A serving robot's collar stands 1 mm above its two torso covers; this part must close that joint against spills, align the covers' top edges and carry 6 x 3 mm foam tape that they squeeze to 2 mm. From the neck axis (x, y back, z up, mm) the covers end at z 400, with a 2.4 wall and the outer half outline (0, −152, R1000), (130, −139, R28), (138, 10, R80), (128, 192.4, R30). The collar starts at z 401 with the same outline and wall and leans in toward (0, −140), (84, −130), (116, 10), (120, 182) at z 500. Its top rises from z 399 at y −175 to 419 at −70, with edges rounded 7; a central dish, radius 120, has its underside at z 402.6. Thirty a year.

The joint runs round a curved outline under a collar whose height changes all the way, so the lip is one closed ring that follows both. At 30 a year PA12 powder printing makes that shape without a mould.

The upper part, from z 401 to at most 407, follows the collar's inside with 0.1 mm for adhesive. It is bonded there all round, so no screw hole can leak.

The lower part reaches down to z 391, 9 mm inside the covers. Its 2.5 mm wall stands 2 mm behind them, which squeezes the 3 mm foam by a third. Along its foot runs a bead 2.5 mm high that comes within 0.5 mm of the covers. It backs their thin top edges when someone pushes on them, and leaves just over 6 mm above it for the tape. A 1 mm chamfer below takes off the sharp edge.

The part in build123d (millimetres):

```python
"""Collar lip."""

import functools
import math
from build123d import *

FORMED = 2.4  # wall of the vacuum-formed covers
PRINTED = 2.5  # wall of the printed covers
GAP, SEAM = 0.5, 1  # play round printed covers and between formed ones
DECK_Z = 77
TORSO_BACK, SEAM_Y = 190 + FORMED, 10
TORSO = [(0, -152, 1000), (130, -139, 28), (138, SEAM_Y, 80), (128, TORSO_BACK, 30)]
TORSO_TOP = 400
COLLAR = [(-175, 360, 0), (300, 360, 0), (300, 525, 0), (76, 427, 340), (-70, 419, 200), (-175, 399, 0)]  # wedge (y, z)
COLLAR_RIDGE = [(0, -140, 500), (84, -130, 24), (116, SEAM_Y, 80), (120, 182, 26)]  # what its sides lean to, 100 above the torso
COLLAR_EDGE, DISH_Z, DISH_R, DISH_SLOPE, DISH_BLEND = 7, 405, 120, 40, 10  # the head turns in a round dish, with 20 or more left for a finger
COLLAR_SEAT_R = 57
LIP_Z, LIP_TOP, LIP_INSET, LIP_BEAD = 391, 407, FORMED + 2, 2.5  # a lip, bonded all round into the collar, reaches down inside the torso
POST_L = 300
PLATE_T, PLATE_Z = 4, DECK_Z + POST_L
PLATE_TOP = PLATE_Z + PLATE_T
COLLAR_SPACER = 30
COLLAR_SEAT = PLATE_TOP + COLLAR_SPACER + FORMED
BASE = (Align.CENTER, Align.CENTER, Align.MIN)


def whole(half):
    """Both sides of an outline that is given for u >= 0."""
    return [*half, *((-u, v, r) for u, v, r in reversed(half) if u)]


def outline(corners, inset=0):
    """A face from its corners, drawn in by inset."""
    points, turns = [Vector(u, v) for u, v, _ in corners], []
    for k, (_, _, r) in enumerate(corners):
        a, b = (points[k] - points[k - 1]).normalized(), (points[(k + 1) % len(points)] - points[k]).normalized()
        bend = math.atan2(a.cross(b).Z, a.dot(b))
        corner = points[k] + Vector(-a.Y - b.Y, a.X + b.X).normalized() * (inset / math.cos(bend / 2))
        radius = max(r - math.copysign(1, bend) * inset, 0.5) if r > 0 else 0
        run = radius * abs(math.tan(bend / 2)) if r > 0 else -r
        turns.append((corner - a * run, corner + b * run, -math.copysign(radius, bend)))
    with BuildSketch() as face:
        with BuildLine():
            for (start, end, radius), following in zip(turns, turns[1:] + turns[:1]):
                if radius:
                    RadiusArc(start, end, radius)
                elif start != end:
                    Line(start, end)
                if following[0] != end:
                    Line(end, following[0])
        make_face()
    return face.sketch.face()


def tan(degrees):
    return math.tan(math.radians(degrees))


def aside(x):
    """An upright sketch plane at x, with y and z as its axes."""
    return Plane.YZ.offset(x)


def level(z):
    return Plane.XY.offset(z)


@functools.cache
def collar_body(inset=0):
    floor, seat, rise = DISH_R + inset * tan(DISH_SLOPE / 2), COLLAR_SEAT_R - inset * tan(22.5), COLLAR_SEAT - DISH_Z
    with BuildPart() as body:
        extrude(aside(0) * outline(COLLAR, inset), amount=300, both=True)
        with Locations((0, 0, DISH_Z - inset)):
            Cone(floor, floor + 130 / tan(DISH_SLOPE), 130, align=BASE, mode=Mode.SUBTRACT)
        fillet([e for e in body.faces().filter_by(GeomType.CONE).edges() if e.bounding_box().min.Z > DISH_Z - inset + 0.5], DISH_BLEND - inset)
        loft([level(TORSO_TOP + 100 * f) * outline(whole([[p + f * (q - p) for p, q in zip(a, b)] for a, b in zip(TORSO, COLLAR_RIDGE)]), inset)
              for f in (-0.2, 1)], ruled=True, mode=Mode.INTERSECT)
        top = [f for f in body.faces() if f.normal_at().Z > 0.6]
        sides = [e for f in body.faces() if f not in top for e in f.edges()]
        fillet([e for f in top for e in f.edges() if e in sides], COLLAR_EDGE - inset)
        with Locations((0, 0, DISH_Z - inset)):
            Cone(seat + rise, seat, rise, align=BASE)
    return body.part


rim = TORSO_TOP + SEAM
with BuildPart() as lip:
    extrude(level(rim) * outline(whole(TORSO)), amount=LIP_TOP - rim)
    add(collar_body(FORMED + 0.1), mode=Mode.INTERSECT)
    extrude(level(LIP_Z) * outline(whole(TORSO), LIP_INSET), amount=rim - LIP_Z)
    extrude(level(LIP_Z) * outline(whole(TORSO), FORMED + GAP), amount=LIP_BEAD)  # backs the covers' top edges
    chamfer(lip.faces().sort_by(Axis.Z)[0].edges(), 1)
    extrude(level(LIP_Z) * outline(whole(TORSO), LIP_INSET + PRINTED), amount=LIP_TOP - LIP_Z, mode=Mode.SUBTRACT)

result = lip.part
```
